We need the upper shell of a sub-micro servo. It covers the gears, carries the output and mounts the servo. Heights run up from its seam, which is also the mounting face; x is from mid-length.

Below it is a 23.4 × 11.6 frame with 0.4 × 0.5 mm tongues inside its walls. Four 1.2 mm screws rise to 3.6 at (±10.3, ±4.4).

At x = 5.9: a 9.4 mm wheel up to 1.3; the 8.9 mm output wheel up to 7.1; its shoulder, 5.6 across, up to 8.1; then a 4.82 journal up to 10.0, where the horn starts. A 62° lug, 4.55 in radius, also reaches 8.1 and must stop at ±95° from +x.

At x = 0.3: a 0.98 pin ending at 8.7, with a gear up to 7.05 (8.8 mm wheel below 3.4, 3.6 mm pinion above).

Fixings: 2 mm screws at 28 centres, 36 mm overall at most. The pushrod pulls 14 N at 13 up. A label needs a flat place. Straight-pull moulds; 200,000 yearly.

Output bearing and mounting tabs go in one ABS moulding, so the bearing's load reaches the airframe without crossing a seam. A pull along the case tips the servo with 14 × 13 = 182 N mm, or 6.5 N at each screw. That bends the 1.3 mm tabs to about 5 MPa at the wall. Their 2.2 mm holes open to the ends through 1.2 mm slots, and the tabs measure 32 mm overall.

The deck stays low, 5 mm above the seam, and only a tower with a side lobe rises over the output and the pin. The 4.9 mm bore runs on through a collar, for 1.5 mm of length. Beside it a boss holds the pin's tip in a 1.0 mm socket and keeps the gear down; it is relieved over the output wheel's teeth.

Two ribs under the roof start at ±126°, which stops the lug's edges at 95° of travel. The corners have 1.0 mm pilot holes. A 0.15 mm recess takes the label. Everything draws straight up or down. For that, the 9.7 mm relief round the lower wheel runs on up to 2.8, where the tower's 9.5 mm room has begun, and leaves 0.9 mm of wall. If it stopped at 1.5, just over the wheel, the two screw posts beside the output would stand 0.15 mm, and the walls 0.05 mm, inside the room above them, and would catch the core.

The part in CadQuery (millimetres):

```python
"""Top case. Gear cover with the mounting tabs and the tower. Its origin lies in the upper seam."""

import math
import cadquery as cq

case_length, case_width, corner_radius = 23.5, 11.7, 0.8
lower_seam, upper_seam, label_deck, tower_top, collar_top = 8.0, 16.2, 21.2, 25.2, 25.9
case_draft = 0.5
boss_draft = 2.0
edge_radius = 0.3
small_radius = 0.2
blend_radius = 0.3
over_tabs, tab_thickness, tab_chamfer = 32.0, 1.3, 1.0
tab_hole_centres, tab_hole, tab_slot = 28.0, 2.2, 1.2
tower_radius, lobe_radius, waist_radius, collar_diameter, boss_diameter = 5.7, 3.0, 1.0, 6.6, 2.2
label_x, recess_length, recess_width, recess_depth = -6.95, 6.9, 10.3, 0.15
wall = 1.05
tower_wall = 0.95
roof_thickness = 0.8
room_radius, inside_radius, wheel_room = 0.3, 0.25, 9.7
tongue_thickness = 0.4
tongue_height = 0.5
tongue_setback = 1.7
step_play, step_room, running_gap = 0.05, 0.1, 0.15  # beside and over what locates, and where moving pieces pass
lead_in, lead_in_flare = 0.3, 0.15  # depth of a bore's lead-in, and how much wider it is a side
tower_roof = tower_top - roof_thickness
screw_x = 10.3
screw_y = 4.4
screw_seat = 0.8
post_radius, screw_clearance, screw_pilot, tip_room = 1.6, 1.3, 1.0, 0.5
case_screw_length = 19.0
output_x, centres = 5.9, 5.6
idler_x = output_x - centres
# The output stage
module, pressure_angle, pinion, wheel = 0.35, 25, 8, 24
shift, wheel_addendum, play = 0.2, 0.95, 0.02
output_z, output_face = 19.8, 3.5
end_play = 0.05
third_top = output_z + output_face - end_play
pin_length = 11.0
pin_z = 13.9
pin_socket = 1.0
pin_boss = 2.8
tower_bore = 4.9
shoulder_diameter = 5.6
travel = 95
lug_angle = 62
stop_angle = 25
corners = [(sx, sy) for sx in (-1, 1) for sy in (-1, 1)]
screw_points = [(sx * screw_x, sy * screw_y) for sx, sy in corners]
top_inset = (upper_seam - lower_seam) * math.tan(math.radians(case_draft))


def at(z, x=0):
    return cq.Workplane("XY", origin=(x, 0, z))


def drafted(outline, inset, z, height, radius):
    """An outline raised from the level z, narrowing by the case's draft and rounded at its far end."""
    far_inset = inset + height * math.tan(math.radians(case_draft))
    wires = [outline(inset, z).val(), outline(far_inset, z + height).val()]
    prism = cq.Workplane(obj=cq.Solid.makeLoft(wires, True))
    return prism.faces(">Z").edges().fillet(radius)


def blend(part, z):
    """The part, with the inside corner rounded where an upright rises from its step at the level z."""
    step = [f for f in part.faces("|Z").vals() if abs(f.Center().z - z) < step_play][0]
    return part.newObject(step.innerWires()[0].Edges()).fillet(blend_radius)


def case_outline(inset):
    return (
        cq.Sketch()
        .rect(case_length - 2 * inset, case_width - 2 * inset)
        .vertices()
        .fillet(max(corner_radius - inset, small_radius))
    )


def room_outline(inset, z):
    """The inside of the shell, between its walls and screw posts."""
    wall_x = case_length / 2 - top_inset - wall - inset
    wall_y = case_width / 2 - top_inset - wall - inset
    post_x, post_y = screw_x - post_radius - inset, screw_y - post_radius - inset
    radius = room_radius - inset
    quarter = [
        (wall_x, post_y - radius),
        (wall_x - radius, post_y),
        (screw_x, post_y),
        (post_x, screw_y),
        (post_x, wall_y - radius),
        (post_x - radius, wall_y),
    ]
    half = quarter + [(-x, y) for x, y in reversed(quarter)]
    points = half + [(-x, -y) for x, y in half]
    room = at(z).moveTo(*points[-1])
    for start, end in zip(points[::2], points[1::2]):
        room = room.lineTo(*start).tangentArcPoint(end, relative=False)
    return room.close()


def tower_outline(inset, z):
    """The round tower over the output gear, with its lobe over the third pinion."""
    radius, lobe, waist = tower_radius - inset, lobe_radius - inset, waist_radius + inset
    reach = math.sqrt((radius + waist) ** 2 - (lobe + waist) ** 2)
    waist_x = output_x - reach
    joint_x = output_x - reach * radius / (radius + waist)
    joint_y = (lobe + waist) * radius / (radius + waist)
    return (
        at(z)
        .moveTo(idler_x, -lobe)
        .lineTo(waist_x, -lobe)
        .tangentArcPoint((joint_x, -joint_y), relative=False)
        .tangentArcPoint((output_x + radius, 0), relative=False)
        .tangentArcPoint((joint_x, joint_y), relative=False)
        .tangentArcPoint((waist_x, lobe), relative=False)
        .lineTo(idler_x, lobe)
        .tangentArcPoint((idler_x - lobe, 0), relative=False)
        .tangentArcPoint((idler_x, -lobe), relative=False)
        .close()
    )


def sector(plane, inner, outer, start, angle):
    def polar(radius, share):
        turn = math.radians(start + share * angle)
        return radius * math.cos(turn), radius * math.sin(turn)

    return (
        plane.moveTo(*polar(inner, 0))
        .lineTo(*polar(outer, 0))
        .threePointArc(polar(outer, 0.5), polar(outer, 1))
        .lineTo(*polar(inner, 1))
        .threePointArc(polar(inner, 0.5), polar(inner, 0))
        .close()
    )


def bore(radius, mouth, depth):
    """A bore that rises from the origin, with its lead-in."""
    return (
        cq.Workplane("XZ")
        .polyline([(0, 0), (mouth, 0), (radius, lead_in), (radius, depth), (0, depth)])
        .close()
        .revolve(360, (0, 0), (0, 1))
    )


def involute(angle):
    return math.tan(angle) - angle


def wheel_shift():
    """The wheel's profile shift that brings the output stage to its centres."""
    alpha, teeth = math.radians(pressure_angle), pinion + wheel
    working = math.acos(module * teeth / 2 * math.cos(alpha) / (centres - play))
    return (involute(working) - involute(alpha)) * teeth / (2 * math.tan(alpha)) - shift


wheel_tip = module * (wheel / 2 + wheel_shift() + wheel_addendum)
deck, top, collar, roof = (z - upper_seam for z in (label_deck, tower_top, collar_top, tower_roof))
ceiling, foot = deck - recess_depth - wall, blend_radius + step_play
tabs = cq.Sketch().rect(over_tabs, case_width - 2 * top_inset).vertices().chamfer(tab_chamfer)

# The tower is blended into the deck, and runs out flush with the walls
tower = drafted(tower_outline, 0, deck, top - deck, edge_radius)
tower = tower.union(tower_outline(-foot, deck).extrude(-wall / 2), clean=False)
tower = blend(tower, deck)
tower = tower.intersect(at(0).placeSketch(case_outline(top_inset)).extrude(collar, taper=case_draft))

case = at(0).placeSketch(case_outline(top_inset)).extrude(deck, taper=case_draft)
case = case.faces(">Z").edges().fillet(edge_radius)

# Mounting tabs, blended into the end walls, with keyhole slots
case = case.union(at(0).placeSketch(case_outline(top_inset - foot)).extrude(tab_thickness))
case = blend(case, tab_thickness)
case = case.intersect(at(0).placeSketch(tabs).extrude(top, taper=case_draft))
case = case.union(
    at(0).placeSketch(tabs).extrude(tab_thickness, taper=case_draft).faces(">Z").edges().fillet(small_radius)
)
case = case.cut(at(0).rarray(tab_hole_centres, 1, 2, 1).circle(tab_hole / 2).extrude(tab_thickness))
case = case.cut(
    at(0).rarray(over_tabs, 1, 2, 1).rect(over_tabs - tab_hole_centres, tab_slot).extrude(tab_thickness)
)

# Tower, output collar and the boss over the idler pin
case = (
    case.union(tower)
    .union(at(top, output_x).circle(collar_diameter / 2).extrude(collar - top, taper=boss_draft))
    .union(at(top, idler_x).circle(boss_diameter / 2).extrude(collar - top, taper=boss_draft))
    .edges(">Z")
    .fillet(small_radius)
)

# Label recess
case = case.cut(
    at(deck - recess_depth, label_x)
    .box(recess_length, recess_width, recess_depth, centered=(True, True, False))
    .edges("|Z")
    .fillet(edge_radius)
)

# Gear room, the inside of the tower, and the rebate for the middle case's tongues
case = case.cut(drafted(room_outline, 0, 0, ceiling, inside_radius))
case = case.cut(drafted(tower_outline, tower_wall, ceiling - wall, roof - ceiling + wall, inside_radius))
rebate_offset = tongue_thickness / 2 - top_inset - wall
rebate_width, rebate_setback = tongue_thickness + 2 * step_play, tongue_setback - step_play
case = case.cut(
    at(0)
    .rarray(1, case_width + 2 * rebate_offset, 1, 2)
    .rect(2 * (screw_x - rebate_setback), rebate_width)
    .extrude(tongue_height + step_room)
)
case = case.cut(
    at(0)
    .rarray(case_length + 2 * rebate_offset, 1, 2, 1)
    .rect(rebate_width, 2 * (screw_y - rebate_setback))
    .extrude(tongue_height + step_room)
)

# The walls and posts are relieved round the second wheel, and on up into the tower's room, so that its core draws
case = case.cut(at(0, output_x).circle(wheel_room / 2).extrude(ceiling - wall + step_play))

# Stop ribs for the output gear's lug
stop_z, stop_from = output_z + output_face + running_gap - upper_seam, travel + lug_angle / 2
for start in (stop_from, -stop_from - stop_angle):
    stop = sector(
        at(stop_z, output_x),
        shoulder_diameter / 2 + running_gap,
        tower_radius - tower_wall / 2,
        start,
        stop_angle,
    )
    case = case.union(stop.extrude(roof - stop_z))

# Output bearing, with its lead-in
case = case.cut(
    bore(tower_bore / 2, tower_bore / 2 + lead_in_flare, collar - roof).translate((output_x, 0, roof))
)

# Socket for the idler pin's tip; its face holds the gears down
socket_z, socket_end = third_top + end_play - upper_seam, pin_z + pin_length + step_room - upper_seam
case = case.union(at(socket_z, idler_x).circle(pin_boss / 2).extrude(roof - socket_z))
case = case.cut(
    bore(pin_socket / 2, pin_socket / 2 + lead_in_flare, socket_end - socket_z).translate((idler_x, 0, socket_z))
)

# That face is relieved where the output wheel's teeth pass under it
case = case.cut(at(socket_z, output_x).circle(wheel_tip + running_gap).extrude(stop_z - socket_z))

# Pilot holes for the case screws
pilot = bore(screw_pilot / 2, screw_clearance / 2, screw_seat + case_screw_length + tip_room - upper_seam)
for x, y in screw_points:
    case = case.cut(pilot.translate((x, y, 0)))

result = case
```
